A clean-gas valve needs 10,000 of these pipe ends a year, each joining the valve's body to a removable 1/4 face seal connection, from vacuum to 8.6 bar. Measured from the weld, the end butts against a stub of 8.6 mm outside and 4.6 mm bore, and its sealing crest lies at 18.6 mm: a bead of 1 mm radius on a 7.85 mm circle, 0.4 mm proud, that bites a metal gasket of 11.9 by 5.6 mm. A loose nut with a 9.1 mm back bore and a 12.9 mm inner bore pulls on a shoulder 4.8 mm behind the crest, and must turn freely and slide back over the weld to the body.

The weld sets the tube: 8.6 mm outside and 4.6 mm bore, so both sides have the same 2.0 mm wall and melt evenly. I turn it from 316L bar, which keeps its corrosion resistance after welding, and electropolish it. The bead is finished in a collet, as a scratch across it would leak.

The nut pulls on a 12.65 mm collar, which leaves 0.25 mm of play in the nut's inner bore. Ahead of the collar the head narrows to 11.4 mm.

Behind the collar, 2.3 mm of the tube is thickened to 8.9 mm. This centres the nut with 0.2 mm of play when it is tightened. The rest stays at 8.6 mm, so the nut has 0.5 mm of play where it passes the weld. A short taper leads it back onto the thicker part.

The part in CadQuery (millimetres):

```python
"""Gland."""

import math

import cadquery as cq

EDGE = 0.3  # broken edges
LEAD_L = 0.7
BLOCK_L = 26.9
TUBE_D = 8.6
STUB_L = 3  # to the weld
STUB_X = BLOCK_L / 2 + STUB_L
FACE_TO_FACE = 70.1
GLAND_L, GLAND_BORE = FACE_TO_FACE / 2 - STUB_X, 4.6
HEAD_D, HEAD_L, COLLAR_D, COLLAR_L = 11.4, 4.8, 12.65, 1.5
PILOT_D, PILOT_L = 8.9, 3  # centres the nut, which clears the weld on the thinner tube
BEAD_CIRCLE, BEAD_H, BEAD_R = 7.85, 0.4, 1

face, back = GLAND_L - BEAD_H, GLAND_L - HEAD_L
bead_half_w = math.sqrt(BEAD_R**2 - (BEAD_R - BEAD_H) ** 2)  # where the bead meets the face

gland = (
    cq.Workplane("XZ")
    .moveTo(GLAND_BORE / 2, 0)
    .lineTo(TUBE_D / 2, 0)
    .lineTo(TUBE_D / 2, back - PILOT_L)
    .lineTo(PILOT_D / 2, back - PILOT_L + LEAD_L)
    .lineTo(PILOT_D / 2, back)
    .lineTo(COLLAR_D / 2 - EDGE, back)
    .lineTo(COLLAR_D / 2, back + EDGE)
    .lineTo(COLLAR_D / 2, back + COLLAR_L)
    .lineTo(HEAD_D / 2, back + COLLAR_L)
    .lineTo(HEAD_D / 2, face - EDGE)
    .lineTo(HEAD_D / 2 - EDGE, face)
    .lineTo(BEAD_CIRCLE / 2 + bead_half_w, face)
    .threePointArc((BEAD_CIRCLE / 2, GLAND_L), (BEAD_CIRCLE / 2 - bead_half_w, face))  # sealing bead
    .lineTo(GLAND_BORE / 2, face)
    .close()
    .revolve(360, (0, 0, 0), (0, 1, 0))
)

result = gland
```
